A coffee basket slides down over an 8 mm riser tube, and this part guides it there and keeps the grounds out of the gap. The datum is the underside of the basket's floor at its centre, which is 0.6 mm thick with a 10.1 mm hole. The riser has a stop bead, 9.6 mm across, that peaks 1.5 mm below the datum and must carry the basket's 3 N. A loose cover lies over the grounds with its underside 33.1 mm above the datum, and it must not be lifted off its seat. The basket may lean 1 degree at most. It is filled off the riser, washed often, and made 50,000 times a year.

Lean is play over length. Tube of 10 mm outside with a 0.8 mm wall has an 8.4 mm bore, which leaves 0.4 mm on the riser. Over 32.5 mm that allows 0.7 degrees. The same length ends 0.6 mm under the cover, so it walls off the grounds almost to the top without lifting the cover.

The lower end is flared to 11.8 mm. A bead of about 11.6 mm is upset directly above the floor, and the two clamp the sheet. No weld or loose collar is needed. The flare also rests on the riser's stop bead, which is wider than the bore and cannot pass.

Aluminium 3003-H14 stands the washing. The flare widens its outside by 18%, which a trial must prove. The tube is sawn from stock before it is beaded and flared.

CAD program (FreeCAD, mm):

```python
"""Basket tube. The basket's floor is clamped between the flare and the bead."""

import math

import FreeCAD as App
import Part
from FreeCAD import Vector

ALU = 0.6
TUBE_WALL = 0.8
SLEEVE_D, SLEEVE_H = 10, 32.5  # the basket's centre tube, which slides on the stem and ends under the spreader
BEAD, BEAD_R, BEAD_ROOT_R = 1.35, 1.3, 0.5  # 45 degree beads, 0.8 high once rounded
FLARE = 0.9


def ring(shape, radius, z):
    """Picks the circular edge of that radius and height."""
    return [
        e
        for e in shape.Edges
        if isinstance(e.Curve, Part.Circle)
        and abs(e.Curve.Radius - radius) < 1e-3
        and abs(e.Curve.Center.z - z) < 1e-3
    ]


length = SLEEVE_H
flare_r = BEAD_ROOT_R

r = SLEEVE_D / 2
bore_r = r - TUBE_WALL
slant = TUBE_WALL / math.sqrt(2)  # the wall's thickness along x and z on a 45 degree slope
shift = TUBE_WALL * math.tan(math.radians(22.5))  # from an outside corner's height to the inside one's

# corners as radius, height and fillet
outside = [
    (r, 0, flare_r),
    (r, ALU, BEAD_ROOT_R),
    (r + BEAD, ALU + BEAD, BEAD_R),
    (r, ALU + 2 * BEAD, BEAD_ROOT_R),
]
inside = [
    (bore_r, -shift, flare_r + TUBE_WALL),
    (bore_r, ALU + shift, BEAD_ROOT_R + TUBE_WALL),
    (r + BEAD - 2 * slant, ALU + BEAD, BEAD_R - TUBE_WALL),
    (bore_r, ALU + 2 * BEAD - shift, BEAD_ROOT_R + TUBE_WALL),
]

profile = [
    (r + FLARE, -FLARE),
    *[(x, z) for x, z, _ in outside],
    (r, length),
    (bore_r, length),
    *[(x, z) for x, z, _ in reversed(inside)],
    (r + FLARE - slant, -FLARE - slant),
]
wire = Part.makePolygon([Vector(x, 0, z) for x, z in profile + profile[:1]])
result = Part.Face(wire).revolve(Vector(0, 0, 0), Vector(0, 0, 1), 360)

for x, z, fillet_r in outside + inside:
    result = result.makeFillet(fillet_r, ring(result, x, z))

Part.show(result)
```
